Design the piece that joins a drone's arm tube to its folding hinge, 400 a year, for outdoor use. With the pivot axis as datum, x outward and z up, it turns on a 5 mm pin in two flanged bushes (7 mm outside, 5 mm long, flange 1 mm thick) between cheeks 31.2 mm apart, and holds a 25 mm tube whose axis runs 9 mm above the pivot, raised 3 degrees in flight, with two 3 mm leads and a 2 mm one passing into it. Thrust of 38 N up, 282 mm out, must be stopped by a plumb face at x -16; a sprung 6 mm cross pin at (-6, 18), which can be pushed down 4.5 mm, must catch the arm by itself as it rises and leave no play, and the hanging arm rests on a face at x -6.5, from 3 mm below the pivot. The pivot pin's head, drawn by disc springs, presses the piece onto the far cheek with 1300 N, so that friction holds the arm wherever it is left.

The thrust makes 38 × 0.282 = 10.7 N m at the pivot, through small sections, so I mill the sleeve from 7075 in four set-ups.

A fork 29 mm wide with 4 mm cheeks fills the hinge once the bush flanges are on. The pivot's 1300 N squeezes these cheeks toward each other, 4 mm from their root: 5.2 N m over some 15 mm of height bends them to about 130 MPa, and 7075 yields at about 500. The back of each cheek ends in a heel that meets the stop face about 18 to 22 mm above the pivot. At 20 mm the pair bears about 540 N.

The heel is also the back of a hook. Its sloped underside pushes the cross pin down as the arm rises. The pin then springs up an 8 degree face and keeps the heel tight, but it can't pull the arm home: its springs' 10 N give at most 10 / tan 8° × 0.018 = 1.3 N m, and the pivot's friction holds 1.8. The hand that raises the arm, or at the latest the thrust, presses the heel onto the stop face, and the pin follows. The fork's flat underside, 6.5 mm from the pivot, stops the hanging arm.

The tube sits 40 mm deep in a 25.1 mm bore with a 1.7 mm wall. A sawn slit and two M3 screws close it gently. A 2 mm dowel in the seat's floor sets the tube's angle, and a 19 mm bore with a chamfered edge passes the leads.

CAD program (build123d, mm):

```python
"""Arm sleeve, about the pivot axis, with x along the tube: in flight the part is turned up 3 degrees from this position.

STOP_X, LOCK_AT and the HOOK and THROAT sizes are taken with the arm raised, x outward and z up.
"""

from math import acos, atan2, cos, degrees, hypot, radians, sin, tan
from build123d import *

DIHEDRAL = 3
M3_CLEAR = 3.4
LEAD_IN = 0.4
HUB_H = 34
PIN_PLAY = 0.03
STOP_X = -16
LOCK_AT, LOCK_D = (-6, 18), 6  # the cross pin rides up and down in a slot in each of the hinge's cheeks
BUSH_D = 7
TUBE_D = 25
TUBE_WALL = 1
TUBE_Z = 9
FORK_W, CHEEK_T, KNUCKLE_R, FORK_TOP, FORK_CROWN = 29, 4, 6.5, 27.5, -6.5
ROOT_FROM, TUBE_X = 4, 9
HOOK_TIP, HOOK_WEDGE, HOOK_TIP_R = 16.3, 8, 0.8  # the pin wedges up the hook's face, and so keeps the heel tight on the stop face
HOOK_HEEL, HOOK_HEEL_R = (17, 23), 1.2  # from heel to tip, the hook's underside ramps the pin down as the arm is raised
THROAT_X, THROAT_Z, THROAT_R = -2.5, (10.5, 22.4), 2.7
SLEEVE_D, SLEEVE_END, CABLE_BORE, SLEEVE_PLAY = 28.5, 49, 19, 0.1  # for a tube ground to within 0.05
LUG_FROM, LUG_TO, LUG_W, LUG_BOTTOM, LUG_ROOT = 26, 43, 12, -13, 3.2
CLAMP_SCREWS, CLAMP_Z = (30.5, 38.5), -9  # tightened to 0.2 N m and no more, with threadlocker; the slit stays open
SLIT_W, SLIT_FROM, SLIT_SAW, SLIT_TOP = 1.5, 26, 40, -2  # the saw's centre stops under SLIT_FROM
KEY_D, KEY_L, KEY_Z = 2, 8, TUBE_Z - TUBE_D / 2 + TUBE_WALL  # a dowel in the seat's floor clocks the tube by a notch in its end
LOW = (Align.CENTER, Align.CENTER, Align.MIN)
HEAD_X = Rot(0, 90, 0)
HEAD_Y = Rot(-90, 0, 0)


def polar(radius, angle):
    return radius * cos(radians(angle)), radius * sin(radians(angle))


def turned(point, angle):
    x, y = point
    return x * cos(radians(angle)) - y * sin(radians(angle)), x * sin(radians(angle)) + y * cos(radians(angle))


def fork_profile():
    grip = Vector(LOCK_AT) + Vector(polar((LOCK_D - PIN_PLAY) / 2, 180 - HOOK_WEDGE))
    wedge = lambda z: (grip.X + (z - grip.Y) * tan(radians(HOOK_WEDGE)), z)
    hook = [(STOP_X, HOOK_HEEL[1]), (STOP_X, HOOK_HEEL[0]), wedge(HOOK_TIP), wedge(THROAT_Z[1]), (THROAT_X, THROAT_Z[1]), (THROAT_X, THROAT_Z[0])]
    hook = [turned(point, -DIHEDRAL) for point in hook]
    tangent = degrees(atan2(hook[-1][1], hook[-1][0]) + acos(KNUCKLE_R / hypot(*hook[-1])))
    with BuildSketch(Plane.XZ) as profile:
        with BuildLine():
            Polyline((0, -KNUCKLE_R), (TUBE_X, -KNUCKLE_R), (TUBE_X, FORK_TOP), (FORK_CROWN, FORK_TOP), *hook, polar(KNUCKLE_R, tangent))
            CenterArc((0, 0), KNUCKLE_R, tangent, 270 - tangent)
        make_face()
        for corner, radius in zip([(FORK_CROWN, FORK_TOP), *hook], (THROAT_R, HOOK_HEEL_R, HOOK_HEEL_R, HOOK_TIP_R, THROAT_R, THROAT_R, THROAT_R)):
            fillet(profile.vertices().sort_by_distance(corner)[0], radius)
    return profile.sketch


def sleeve_section(lugs):
    with BuildSketch(Plane.YZ) as section:
        with Locations((0, TUBE_Z)):
            Circle(SLEEVE_D / 2)
            if lugs:
                Rectangle(LUG_W, TUBE_Z - LUG_BOTTOM, align=(Align.CENTER, Align.MAX))
        if lugs:
            fillet(section.vertices().group_by(Axis.Y)[0], 1)
            fillet([v for v in section.vertices() if abs(abs(v.X) - LUG_W / 2) < 0.01 and v.Y > CLAMP_Z], LUG_ROOT)
    return section.sketch


with BuildPart() as sleeve:
    extrude(fork_profile(), amount=FORK_W / 2, both=True)
    with Locations((ROOT_FROM, 0, 0)):
        Box(HUB_H, FORK_W - 2 * CHEEK_T, 2 * HUB_H, align=(Align.MAX, Align.CENTER, Align.CENTER), mode=Mode.SUBTRACT)
    extrude(Pos(TUBE_X, 0, 0) * sleeve_section(False), amount=SLEEVE_END - TUBE_X)
    extrude(Pos(LUG_FROM, 0, 0) * sleeve_section(True), amount=LUG_TO - LUG_FROM)
    with Locations(Pos(SLEEVE_END, 0, TUBE_Z) * HEAD_X):
        CounterBoreHole(CABLE_BORE / 2, (TUBE_D + SLEEVE_PLAY) / 2, SLEEVE_END - TUBE_X, SLEEVE_END)
    chamfer(sleeve.faces().sort_by(Axis.X)[-1].edges(), LEAD_IN)
    with BuildSketch(Plane.XZ):
        Circle(BUSH_D / 2)
        with Locations(*[(x, CLAMP_Z) for x in CLAMP_SCREWS]):
            Circle(1.5)
    extrude(amount=FORK_W, both=True, mode=Mode.SUBTRACT)
    with Locations(*[Pos(x, LUG_W / 2, CLAMP_Z) * HEAD_Y for x in CLAMP_SCREWS]):
        Hole(M3_CLEAR / 2, LUG_W / 2)
    with Locations(Pos(ROOT_FROM, 0, TUBE_Z) * HEAD_X):  # the leads run over this edge
        Cone(CABLE_BORE / 2 + LEAD_IN, CABLE_BORE / 2, LEAD_IN, align=LOW, mode=Mode.SUBTRACT)
    with Locations(Pos(ROOT_FROM, 0, KEY_Z) * HEAD_X):
        Cylinder(KEY_D / 2, KEY_L, align=LOW, mode=Mode.SUBTRACT)
    with BuildSketch(Plane.XZ):
        with Locations((SLIT_FROM + SLEEVE_END / 2, SLIT_TOP - SLIT_SAW / 2)):
            SlotCenterToCenter(SLEEVE_END, SLIT_SAW)
    extrude(amount=SLIT_W / 2, both=True, mode=Mode.SUBTRACT)

result = sleeve.part
```
